A wooden grip spins on this pin at the end of a coffee grinder's crank. Please design the pin for 1,500 grinders a year.

Measure from the outer face of the crank's eye. The eye is 7 mm thick, with an 8 mm hole countersunk at 90° to 10 mm on its far side. The grip is 96 mm long with a 9.5 mm bore; its outer end has a recess 12.5 mm across and 2.5 mm deep. A steel washer lies in that recess: bore 6.4 mm, outside 12 mm, thickness 1.6 mm. The grip needs about 1 mm of end play and never has to come off.

On a jam the hand pulls 100 N across the pin, about 49 mm from the eye. Hands may be damp.

Since the grip stays on for good, both ends can be riveted, which saves threads that could work loose. That calls for a steel soft enough to spread cold: S355 bright bar, with a tenon turned on each end, blackened.

The shank is 9 mm thick, for 0.5 mm of play in the grip's bore. It is 94.5 mm long. The recess floor lies 93.5 mm along the grip, so the end play is 1 mm.

The inner tenon is 8.03 mm, tight in the 8 mm hole, and spreads into the countersink. This is the most loaded section: 100 N × 49 mm / 50.8 mm³ = 96 MPa, far below the steel's 355 MPa yield.

The outer tenon is 6 mm thick and passes through the washer. Its riveted head is 8.5 mm across and 1.8 mm high, which covers the washer's 6.4 mm bore. The head stands 1 to 2 mm proud of the grip, so its edge is rounded.

CAD program (FreeCAD, mm):

```python
"""Grip pin. Riveted into the crank's eye at one end, and over the washer at the other."""

import FreeCAD as App
import Part
from FreeCAD import Vector

M6_WASHER = (6.4, 12, 1.6)
EYE_T = 7
GRIP_L = 96
GRIP_RECESS = 2.5
GRIP_PLAY = 1
GRIP_PIN_D, GRIP_PIN_L = 9, GRIP_L + GRIP_PLAY - GRIP_RECESS
EYE_SINK = 10
RIVET_D = 8.03
TAIL_D = 6
TAIL_HEAD = (8.5, 1.8)


r, sink, (head_d, head_t), washer = RIVET_D / 2, (EYE_SINK - RIVET_D) / 2, TAIL_HEAD, GRIP_PIN_L + M6_WASHER[2]

rivet_head = Part.makeCone(r + sink, r, sink, Vector(0, 0, -EYE_T))
rivet = Part.makeCylinder(r, EYE_T - sink, Vector(0, 0, sink - EYE_T))
grip = Part.makeCylinder(GRIP_PIN_D / 2, GRIP_PIN_L)
tail = Part.makeCylinder(TAIL_D / 2, M6_WASHER[2], Vector(0, 0, GRIP_PIN_L))

head = Part.makeCylinder(head_d / 2, head_t, Vector(0, 0, washer))
top_edges = [e for e in head.Edges if e.CenterOfMass.z > washer + head_t - 0.01]
head = head.makeFillet(1.4, top_edges)

pin = rivet_head.multiFuse([rivet, grip, tail, head]).removeSplitter()

result = pin
Part.show(result)
```
